- Carries a robot's camera head and turns with it round a fixed spindle. Datum: the head's underside; depths in mm below it.
- Head: bore 58 in a floor 6 thick, four M4 threads on a 69 circle.
- Two ball bearings, 30 x 47 x 9, at 2 to 11 and 42 to 51. A locknut squeezes their inner rings toward each other, so the outer rings must be held apart.
- The locknut is 45 across and reaches from 2 below to 7 above the datum.
- A lip seal for a 55 diameter runs at 9 to 17.
- A fixed recess, 84 across, has its ledge at 8.5.
- Load: 100 N sideways at the head's top, 126 mm above the datum; 60 degrees a second at most.
- 150 a year, indoors.

The two bearing seats have to share an axis with the head's bore and the seal. Turned from an aluminium slug, the hub can hold them all closely.

The outer rings are 0.01 mm tight in their bores and rest against a rib between them, 43 mm in bore. That rib keeps them apart while the locknut squeezes the inner rings, which removes play and makes the pair stiff against tipping. The push acts 172.5 mm above the lower bearing's middle, so the upper one takes 100 x 172.5 / 40 = 431 N.

Outside, the seal's 55 mm diameter leaves 4 mm of wall round the bearings. The lip runs straight on the aluminium: at 60 degrees a second it slides at only 29 mm/s.

The flange is 80 mm across and 7 mm thick, so it clears the ledge by 1.5 mm. Its screws are countersunk from below to keep that gap free. A 3 mm high pilot centres the head, and a 52 mm opening clears the locknut. The grub screw that locks a KMK6 sits in its side at about half its height, 2.5 mm above the datum, where a closed rim would hide it from the key. So the pilot's rim has one notch, 6 mm wide and cut down to the flange; with the head still off, the hub is turned until the notch faces the screw.

CAD program (CadQuery, mm):

```python
"""Pan hub. z = 0 is the underside of the head housing."""

import cadquery as cq

CLEAR = {1.6: 1.8, 2: 2.4, 2.5: 2.9, 3: 3.4, 4: 4.5, 5: 5.5, 6: 6.6, 8: 9, 10: 11}  # ISO 273 medium
SUNK_HEAD = 2.24  # ISO 10642 head, in thread diameters
LEAD_IN = 0.5
TIGHT = 0.01
HEAD_Z = 1090
PAN_BEARING, PAN_SPAN, PAN_SEAL = (30, 47, 9), 40, (55, 72, 8)  # 6906 and a lip seal
UPPER_BEARING_Z = HEAD_Z - 11
LOWER_BEARING_Z = UPPER_BEARING_Z - PAN_SPAN
HUB_FLANGE_D, HUB_FLANGE_T, HUB_PILOT, HUB_PCD = 80, 7, 58, 69
LOCKNUT = (45, 9)  # self-locking KMK6, M30 x 1.5
NUT_NOTCH = 6  # width of the key's way to the locknut's grub screw


def spun(profile):
    """Revolves an outline of (radius, height) about z."""
    return cq.Workplane("XZ").polyline(profile).close().revolve(360, (0, 0, 0), (0, 1, 0))


C = LEAD_IN
HUB_FOOT, HUB_SEAT, HUB_RIB, HUB_BORE = LOWER_BEARING_Z - HEAD_Z, UPPER_BEARING_Z - HEAD_Z, PAN_BEARING[1] / 2 - 2, (PAN_BEARING[1] - TIGHT) / 2
HUB_PROFILE = [
    (PAN_BEARING[1] / 2 + C, HUB_FOOT), (PAN_SEAL[0] / 2 - 1, HUB_FOOT), (PAN_SEAL[0] / 2, HUB_FOOT + 3), (PAN_SEAL[0] / 2, -HUB_FLANGE_T),
    (HUB_FLANGE_D / 2, -HUB_FLANGE_T), (HUB_FLANGE_D / 2, 0), (HUB_PILOT / 2 - 0.02, 0), (HUB_PILOT / 2 - 0.02, 3 - C), (HUB_PILOT / 2 - C, 3),
    (LOCKNUT[0] / 2 + 3.5, 3), (LOCKNUT[0] / 2 + 3.5, HUB_SEAT + PAN_BEARING[2]), (PAN_BEARING[1] / 2 + C, HUB_SEAT + PAN_BEARING[2]),
    (HUB_BORE, HUB_SEAT + PAN_BEARING[2] - C), (HUB_BORE, HUB_SEAT), (HUB_RIB, HUB_SEAT), (HUB_RIB, HUB_FOOT + PAN_BEARING[2]),
    (HUB_BORE, HUB_FOOT + PAN_BEARING[2]), (HUB_BORE, HUB_FOOT + C),
]
FLANGE_UNDERSIDE = cq.Plane(origin=(0, 0, -HUB_FLANGE_T), xDir=(1, 0, 0), normal=(0, 0, -1))

hub = spun(HUB_PROFILE)

# through the pilot's rim only
notch = cq.Workplane("XY").box(8, NUT_NOTCH, 8, centered=(True, True, False)).translate((HUB_PILOT / 2, 0, 0))
hub = hub.cut(notch)

hub = (
    hub.copyWorkplane(cq.Workplane(FLANGE_UNDERSIDE))
    .polarArray(HUB_PCD / 2, 0, 360, 4)
    .cskHole(CLEAR[4], SUNK_HEAD * 4, 90, depth=HUB_FLANGE_T + 1)
)

result = hub
```
